- Joins a suction frame to a robot's tool flange. Datum: the flange's face, z toward the tool.
- Flange, ISO 9409-1-50-4-M6: 63 mm across, centring bore 31.5 mm, four M6 threads on a 50 mm circle, a 6 mm pin hole on the same circle, midway between two of them.
- Frame plate: 6.35 mm thick, near face at z = 25.65, with a 25 mm bore, four 6.6 mm holes in line with the flange's threads, a slot for a 6 mm pin in line with the flange's pin, and two 4.5 mm holes on the 50 mm circle, 90° from it.
- Tool and panel weigh up to 10 kg; peak torque about the axis 34 N m.
- The frame is taken off for cleaning and must return to the same place, without this part dropping off it.
- 400 a year.

Repeatable seating matters most, so both ends get a spigot and a pin. The body is a disc of 63 mm, like the flange, turned from 6061 to keep weight off the wrist.

The spigot toward the flange is 31.34 mm, 0.16 mm easy in its bore, so that it and the pin can enter together. The one toward the frame is 24.92 mm. Pin holes are reamed 7 mm deep on the flange side and 8 mm on the other; about 6.6 mm of metal stays between the tips of their drilled holes.

Four 6.6 mm holes run right through, so one set of long M6 screws clamps plate and adapter to the flange. At 25 mm radius the 34 N m makes 1.4 kN, which the clamped faces carry by friction. Two M4 threads on the frame side hold the adapter to the plate when those screws are out. A 20 mm bore takes out weight along the axis.

The part in build123d (millimetres):

```python
"""Adapter."""

import math
from collections import namedtuple
from build123d import *

LEAD_IN = 0.5
SLIP = 0.04  # the spigots are two and four times this much under their bores
FLAT_DEPTH, FLAT_W = 0.5, 6.35  # under the set screw of a bonded pulley
PITCH = {3: 0.5, 4: 0.7, 5: 0.8, 6: 1.0, 8: 1.25, 10: 1.5, 12: 1.75}
TAP_DRILL = {3: 2.5, 4: 3.3, 5: 4.2, 6: 5.0, 8: 6.8, 10: 8.5, 12: 10.2}
CLEAR = {3: 3.4, 4: 4.5, 5: 5.5, 6: 6.6, 8: 9.0, 10: 11.0, 16: 18.0}
SMALL_DOWEL = (6, 14, 8)
FLANGE_D = 63
FLANGE_PCD = 50
FLANGE_BORE = 31.5
BAR_TOP = -32
HUB_PLATE_T = 6.35
HUB_BORE = 25
X, Y, Z = Vector(1, 0, 0), Vector(0, 1, 0), Vector(0, 0, 1)


def polar(r, angle, centre=(0, 0)):
    return centre[0] + r * math.cos(math.radians(angle)), centre[1] + r * math.sin(math.radians(angle))


def ring(pcd, count, first=0, centre=(0, 0)):
    return [polar(pcd / 2, first + 360 * k / count, centre) for k in range(count)]


def at_z(z, points=((0, 0),)):
    return [Vector(x, y, z) for x, y in points]


def facing(at, way, x_dir=None):
    """The place at a point whose z looks along way."""
    return Location(Plane(at, x_dir or (Y if abs(way.X) > 0.9 else X), way))


def outline(corners):
    """A face through corners (x, y) or (x, y, radius)."""
    face = Face(Wire.make_polygon([(c[0], c[1], 0) for c in corners]))
    for c in corners:
        if len(c) > 2:
            face = face.fillet_2d(c[2], [min(face.vertices(), key=lambda v: math.dist((v.X, v.Y), c[:2]))])
    return face if face.normal_at().Z > 0 else -face


def chamfered(profile):
    """A turned profile (diameter, z) or (diameter, z, chamfer) as corners (radius, z)."""
    points, corners = [Vector(p[0] / 2, p[1]) for p in profile], []
    for k, p in enumerate(points):
        ends = (points[k - 1], points[(k + 1) % len(points)])
        corners += [p + (q - p).normalized() * profile[k][2] for q in ends] if len(profile[k]) > 2 else [p]
    return [(p.X, p.Y) for p in corners]


def spun(corners, at=Vector(), way=Z, mode=Mode.ADD):
    """Adds the body of a half section (radius, height) about an axis."""
    revolve(facing(at, way) * (Plane.XZ * outline(corners)), Axis(at, way), mode=mode)


def turned(profile):
    spun(chamfered(profile))


def cut_flat(d, z):
    """Cuts a flat on the +x side of a shaft."""
    with Locations((d / 2 - FLAT_DEPTH, 0, z)):
        Box(d, d, FLAT_W, align=(Align.MIN, Align.CENTER, Align.CENTER), mode=Mode.SUBTRACT)


Faced = namedtuple("Faced", "at way")  # the highest face, milled flat
Bored = namedtuple("Bored", "floor way d height fit", defaults=[False])  # round pocket or seat; a fit has a lead-in
Sunk = namedtuple("Sunk", "floor way d height")  # counterbore or spot face
Pocket = namedtuple("Pocket", "floor way height")  # floor: a face
Groove = namedtuple("Groove", "floor way inner outer height")  # seat of a V-ring
Drilled = namedtuple("Drilled", "mouth way d depth")  # through
Reamed = namedtuple("Reamed", "mouth way d depth through", defaults=[False])
Tapped = namedtuple("Tapped", "mouth way d depth through", defaults=[False])


def pilot_of(cut):
    """Diameter and depth of the hole that is drilled before tapping or reaming."""
    if isinstance(cut, Tapped):
        return TAP_DRILL[cut.d], cut.depth + (0 if cut.through else 2 * PITCH[cut.d])
    return round(cut.d, 1) - (0.2 if cut.d <= 13 else 0.5), cut.depth + (0 if cut.through else 1)


def machine(cuts):
    """Cuts the features from the part that is being built."""
    for cut in cuts:
        if isinstance(cut, Faced):
            continue
        if isinstance(cut, Pocket):
            extrude(cut.floor, cut.height, dir=cut.way, mode=Mode.SUBTRACT)
            continue
        r = cut[2] / 2
        if isinstance(cut, Groove):
            half = [(r, 0), (cut.outer / 2, 0), (cut.outer / 2, cut.height), (r, cut.height)]
        elif isinstance(cut, Bored) and cut.fit:
            half = [(0, 0), (r, 0), (r, cut.height - LEAD_IN), (r + LEAD_IN, cut.height), (0, cut.height)]
        elif isinstance(cut, (Bored, Sunk)):
            half = [(0, 0), (r, 0), (r, cut.height), (0, cut.height)]
        elif isinstance(cut, Drilled) or cut.through:
            half = [(0, 0), (r, 0), (r, -cut.depth), (0, -cut.depth)]
        else:
            d, depth = pilot_of(cut)
            half = [(0, 0), (r, 0), (r, -cut.depth), (d / 2, -cut.depth), (d / 2, -depth), (0, -depth - 0.18 * d)]
        tool = Solid.revolve(Plane.XZ * outline(half), 360, Axis.Z)
        with Locations(*[facing(p, cut.way) for p in cut[0]]):
            add(tool, mode=Mode.SUBTRACT)


ADAPTER_L = -BAR_TOP - HUB_PLATE_T
FLANGE_HOLES = ring(FLANGE_PCD, 4, 45)
FLANGE_PIN = (FLANGE_PCD / 2, 0)
ADAPTER_SPIGOT = FLANGE_BORE - 4 * SLIP  # easy in its bore, so that spigot and pin go in together
HUB_SPIGOT, ADAPTER_SCREWS = HUB_BORE - 2 * SLIP, ring(FLANGE_PCD, 2, 90)
ADAPTER = [(20, -4), (ADAPTER_SPIGOT, -4, LEAD_IN), (ADAPTER_SPIGOT, 0), (FLANGE_D, 0, LEAD_IN), (FLANGE_D, ADAPTER_L, LEAD_IN), (HUB_SPIGOT, ADAPTER_L), (HUB_SPIGOT, ADAPTER_L + 5, LEAD_IN), (20, ADAPTER_L + 5)]
ADAPTER_CUTS = [Drilled(at_z(0, FLANGE_HOLES), -Z, CLEAR[6], ADAPTER_L), Reamed(at_z(0, [FLANGE_PIN]), -Z, 6, 7), Reamed(at_z(ADAPTER_L, [FLANGE_PIN]), Z, 6, SMALL_DOWEL[2]),
                Tapped(at_z(ADAPTER_L, ADAPTER_SCREWS), Z, 4, 10)]
profile = ADAPTER
cuts = ADAPTER_CUTS
flats = ()

with BuildPart() as piece:
    turned(profile)
    machine(cuts)
    for d, z in flats:
        cut_flat(d, z)

result = piece.part
```
